A hoist's deep end cover is screwed down near its far end, a long way from the casting that carries it. Design the piece that joins the two; there are four in a hoist, so 48,000 a year.

The casting has an M6 hole, tapped 12 deep, in a machined face. The cover's screw seat is 5 thick, and its inner face must come to rest 189.2 mm from the casting's face, since this distance also sets the squeeze of the cover's gasket. An M6 x 16 screw with a 1.6 washer comes through the seat from outside.

The cover's wall leans inward and leaves 6 mm from the piece's axis at the far end, where it meets the seat's inner face in a cast radius of 1. The piece stays in place when the cover is taken off, and must be tightened with a common spanner. Indoor air with oil mist.

This is a long distance piece with a thread at each end, so I saw it from hexagon bar: the bar's flats take the spanner and only the ends need work. Free-cutting steel suits the two threads, and zinc plating suits the air.

- Bar of 10 across flats is 11.5 across corners, so it fits the 12 mm that the cover leaves at whatever angle it comes tight. The next size, 11, would be 12.7 and could touch.
- The far end has a 45 degree chamfer that leaves its face 9.5 across. Sharp corners would reach 5.8 mm from the axis, and one that points at the wall would land on the cover's radius about 0.35 mm too early. The face ends 4.75 mm from the axis and the radius starts at 6 - 1 = 5, so the post seats flat at every angle.
- The hexagon is 189.2 long, so its two ends set the cover's place directly.
- The M6 stud is 11 long, one less than the hole's depth. A groove 4.6 across and 2.5 wide ends the thread, so the shoulder seats flat. Thread lock keeps the post in when the cover's screw is undone.
- The screw enters by 16 - 5 - 1.6 = 9.4 mm. The M6 thread is 14 deep, so it cannot bottom.

The part in CadQuery (millimetres):

```python
"""Cover post. Set in the back frame with thread lock; it takes a screw of the brake cover. M6 at both ends"""

import math
import cadquery as cq

JOINT = 20  # JOINT, BRAKE_FACE, BRAKE_COVER_X and BRAKE_X are places along the hoist; the post itself starts at the casting's face, Z = 0
BRAKE_FACE = JOINT - 166
BRAKE_JOINT = 3.2
BRAKE_COVER_X = BRAKE_FACE - BRAKE_JOINT
BRAKE_COVER_SEAT = 184
SEAT_FLOOR = 5
BRAKE_X = -139
COARSE = {6: (1, 5)}
M6_RELIEF = (4.6, 2.5)  # diameter and width of the groove in which the thread ends


def slope(angle):
    return math.tan(math.radians(angle))


POST_LENGTH = BRAKE_X - (BRAKE_COVER_X - BRAKE_COVER_SEAT + SEAT_FLOOR)
POST_AF, POST_STUD, POST_THREAD = 10, 11, 6
POST_FACE = 9.5  # across the far end's face, inside its chamfer

neck, width = M6_RELIEF
pitch, drill = COARSE[POST_THREAD]
thread_end = POST_LENGTH - 14
drill_end = thread_end - 3 * pitch  # three pitches deeper

post = cq.Workplane("XY").polygon(6, POST_AF / math.cos(math.radians(30))).extrude(POST_LENGTH)
relief = cq.Workplane("XY").workplane(offset=-width).circle(neck / 2).extrude(width)
stud = (
    cq.Workplane("XY")
    .workplane(offset=-POST_STUD)
    .circle(POST_THREAD / 2)
    .extrude(POST_STUD - width)
    .faces("<Z")
    .chamfer(0.8)
)

# The blind thread and its drilled hole, which ends in the drill's point
tapped = (
    cq.Workplane("XZ")
    .polyline([
        (0, POST_LENGTH),
        (POST_THREAD / 2, POST_LENGTH),
        (POST_THREAD / 2, thread_end),
        (drill / 2, thread_end),
        (drill / 2, drill_end),
        (0, drill_end - drill / 2 * slope(90 - 140 / 2)),
    ])
    .close()
    .revolve(360, (0, 0), (0, 1))
)

# What a 45 degree chamfer takes off the far end's corners, to clear the cover's cast radius
corners = (
    cq.Workplane("XZ")
    .polyline([
        (POST_FACE / 2, POST_LENGTH),
        (POST_AF, POST_LENGTH),
        (POST_AF, POST_LENGTH - (POST_AF - POST_FACE / 2)),
    ])
    .close()
    .revolve(360, (0, 0), (0, 1))
)

result = post.cut(corners).union(relief).union(stud).cut(tapped)
```
